- Joins a wheelchair's seat frame to the single post under it.
- Datum: the post's axis, and the underside of the seat's cross tubes. x is to the right, y forward.
- Post: 50 mm square with a 3 mm wall, from below. Cross tubes: 25 mm wide, at y −33 and +45.
- Also carries a 20 mm panel connector at x 75, y 6; a junction box between the tubes, fixed at x ±48, y 6; and a cable clip at each side, x ±102, y 7.
- Below: the post's 55 mm square guide comes within 9 mm of the tubes, and a cover lies 33 mm under them.
- Worst load: 115 kg on the seat's front edge, 255 mm ahead of the post.
- 100 a year.

The post's front wall doesn't lie under a tube; the nearest one begins about 9 mm further on. That gap sets the thickness. A 115 kg person on the front edge puts 288 N m on the post, about 6.7 kN at its front wall. Spread over 68 mm of its width, that bends a 4 mm plate to about 330 MPa. S355 only just holds it, with a margin of 1.07, which leaves nothing for a person who drops onto the edge. So the plate is 5 mm thick. The fifth millimetre goes downward, where it stays 4 mm clear of the post's guide, and the post's designer is asked to cut the post 1 mm shorter. That brings the stress to about 210 MPa, a margin of 1.7. This stays the place to watch in a load test.

The plate is 143 mm from front to back and 224 mm wide, so both tubes can be welded along it. Front and rear edges are bent down to 27 mm below the tubes, which stiffens it across the chair and stays 6 mm above the cover.

It is cut by laser and bent. Box and clips screw into M4 threads in the plate itself, and the connector has a 20.2 mm hole.

The part in CadQuery (millimetres):

```python
"""Seat mount. The post's axis is at x 0, y 255, and the underside of the cross tubes at z 405."""

import cadquery as cq

SEAT_Z = 405
MOUNT_X, MOUNT_Y, MOUNT_T, MOUNT_LOW, HARNESS_AT = 112, (192, 330), 5, 378, (75, 261)
JUNCTION_SCREW_X = 48
SEAT_CLIP = (102, 275)
CLIP_SCREW = 13

(y0, y1), top = MOUNT_Y, SEAT_Z
base = cq.Workplane("XY", origin=(0, (y0 + y1) / 2, MOUNT_LOW))
inside = (
    base.box(2 * MOUNT_X, y1 - y0 - MOUNT_T, top - MOUNT_T - MOUNT_LOW, centered=(True, True, False))
    .edges("|X and >Z")
    .fillet(MOUNT_T)
)
screws = [
    (side * x, y)
    for x, y in [(JUNCTION_SCREW_X, HARNESS_AT[1]), (SEAT_CLIP[0], SEAT_CLIP[1] - CLIP_SCREW)]
    for side in (1, -1)
]

mount = (
    base.box(2 * MOUNT_X, y1 - y0 + MOUNT_T, top - MOUNT_LOW, centered=(True, True, False))
    .edges("|X and >Z")
    .fillet(2 * MOUNT_T)
    .cut(inside)
    .faces(">Z")
    .workplane(origin=(0, 0, top))
    .pushPoints([HARNESS_AT])
    .hole(20.2)  # panel hole of a 20 mm connector
    .faces(">Z")
    .workplane(origin=(0, 0, top))
    .pushPoints(screws)
    .hole(4)
)

result = mount
```
